A robot's wrist needs an upright plate that hangs from a level one and holds the tipping drive. The level plate is 80 mm wide and 10 mm thick; its front edge has M4 threads 10 and 30 mm to each side of the middle, and two 3 mm dowels at ±20 mm that stand out by 4 mm. The tipping axis lies 45 mm below that row. The drive's reducer has a 56 mm body that passes forward through the plate and a 73 mm flange that rests on its back, with six M4 screws from the front on a 65 mm circle, one of them straight above the axis, and a small clocking pin on the same circle between two of them, 45° to the right of the top one as seen from the back. Up to 18 N m acts about the tipping axis. Its zero is set with an 8 mm pin, put through the plate against the edge of the tool's bracket, which is 52 mm wide and centred on the axis. 200 plates a year.

I mill the plate from 6061-T6, 10 mm thick, and cut the reducer's seat and the dowel holes in one set-up, because together they set the tipping axis against the level plate.

The outline is 80 mm wide like its neighbour, and round below with a 40 mm radius about the axis. That leaves 12 mm round the 56 mm bore and nothing to catch as the tool swings. The upper edge lies 5 mm above the screw row, flush with the level plate.

Taken by the four M4 screws alone, 18 N m puts 18,000 × 30 / 2,000 = 270 N on each outer one, which their clamping can hold. One dowel enters a round hole and the other a slot that gives 0.5 mm each way along the row, so the spacing may scatter. All screw heads are sunk 4.5 mm into the front. The 8 mm hole for the zero pin is reamed above the bore, at one side.

CAD program (CadQuery, mm):

```python
"""Wrist front. Lies on its front face, with the origin on the tipping axis; y runs up."""

import math
import cadquery as cq

CLEAR = 4.5  # M4
COUNTERBORE = (7.5, 4.5)  # diameter, depth
DRILL_POINT = 140
LEAD_IN = 0.5  # mouths of bores
BODY, RING = 56, 65  # the reducer's housing and its circle of screws
RING_N = 6  # screws from the plate's front; as many others, put in from behind the reducer, lie between them
HOUSING_PIN_TURN = 90 / RING_N  # from one of the plate's screws, halfway to the next of the others
WRIST_CLOCK = 30  # the small drives stand turned by half a pitch
DIAMOND_PIN_SHANK = (2.5, 4)  # diameter, length
WRIST_DOWEL = (3, 10 - 6 + 0.5)  # ISO 2338, 3 x 10; pressed 6 deep into the other piece, 0.5 short of this hole's floor
DOWEL_GIVE = 0.5  # the second dowel of each pair slips into a slot, with this room toward the first and away from it
WRIST_W, WRIST_T, TILT_DROP = 80, 10, 50
WRIST_HOLES = (-30, -10, 10, 30)
WRIST_LINE = TILT_DROP - WRIST_T / 2
WRIST_DOWELS = (-20, 20)
WRIST_SPARE, WRIST_SPARE_D = (-30, 34), 8  # H7: a pin in it meets the tool bracket's edge 7.2 degrees above level, the tilt's datum


def circle_of(d, n, start=0.0):
    """n places on a circle."""
    return [(d / 2 * math.cos(math.radians(start + 360 * k / n)), d / 2 * math.sin(math.radians(start + 360 * k / n))) for k in range(n)]


def reamed(d, depth):
    """A blind H7 dowel hole, drilled 0.2 under and 1 deeper."""
    drill = d / 2 - 0.1
    tip = depth + 1 + drill / math.tan(math.radians(DRILL_POINT / 2))
    return (
        cq.Workplane("XZ")
        .polyline([(0, 0), (d / 2, 0), (d / 2, -depth), (drill, -depth), (drill, -depth - 1), (0, -tip)])
        .close()
        .revolve(360, (0, 0, 0), (0, 1, 0))
    )


top = cq.Workplane("XY", origin=(0, 0, WRIST_T))
screws = circle_of(RING, RING_N, WRIST_CLOCK) + [(x, WRIST_LINE) for x in WRIST_HOLES]
pin_x, pin_y = circle_of(RING, 1, WRIST_CLOCK + HOUSING_PIN_TURN)[0]
dowel_d, dowel_depth = WRIST_DOWEL
counterbore_d, sunk = COUNTERBORE

plate = (
    cq.Workplane("XY")
    .moveTo(-WRIST_W / 2, 0)
    .threePointArc((0, -WRIST_W / 2), (WRIST_W / 2, 0))
    .lineTo(WRIST_W / 2, TILT_DROP)
    .lineTo(-WRIST_W / 2, TILT_DROP)
    .close()
    .extrude(WRIST_T)
)

# An H7 seat with its lead-in, where the reducer's housing stands
plate = plate.copyWorkplane(top).hole(BODY)
plate = plate.faces(">Z").edges(cq.selectors.RadiusNthSelector(0)).chamfer(LEAD_IN)
plate = plate.cut(reamed(*DIAMOND_PIN_SHANK).translate((pin_x, pin_y, WRIST_T)))

# Screws, counterbored from the front face
plate = plate.copyWorkplane(top).pushPoints(screws).hole(CLEAR)
plate = plate.copyWorkplane(cq.Workplane("XY")).pushPoints(screws).circle(counterbore_d / 2).cutBlind(sunk)

# For a pair of dowels: a reamed hole locates the piece, and a slot that points at it, H8 across, clocks it
plate = plate.cut(reamed(dowel_d, dowel_depth).translate((WRIST_DOWELS[0], WRIST_LINE, WRIST_T)))
plate = (
    plate.copyWorkplane(top)
    .pushPoints([(WRIST_DOWELS[1], WRIST_LINE)])
    .slot2D(2 * DOWEL_GIVE + dowel_d, dowel_d)
    .cutBlind(-dowel_depth)
)

plate = plate.copyWorkplane(top).pushPoints([WRIST_SPARE]).hole(WRIST_SPARE_D)  # reamed H7

result = plate
```
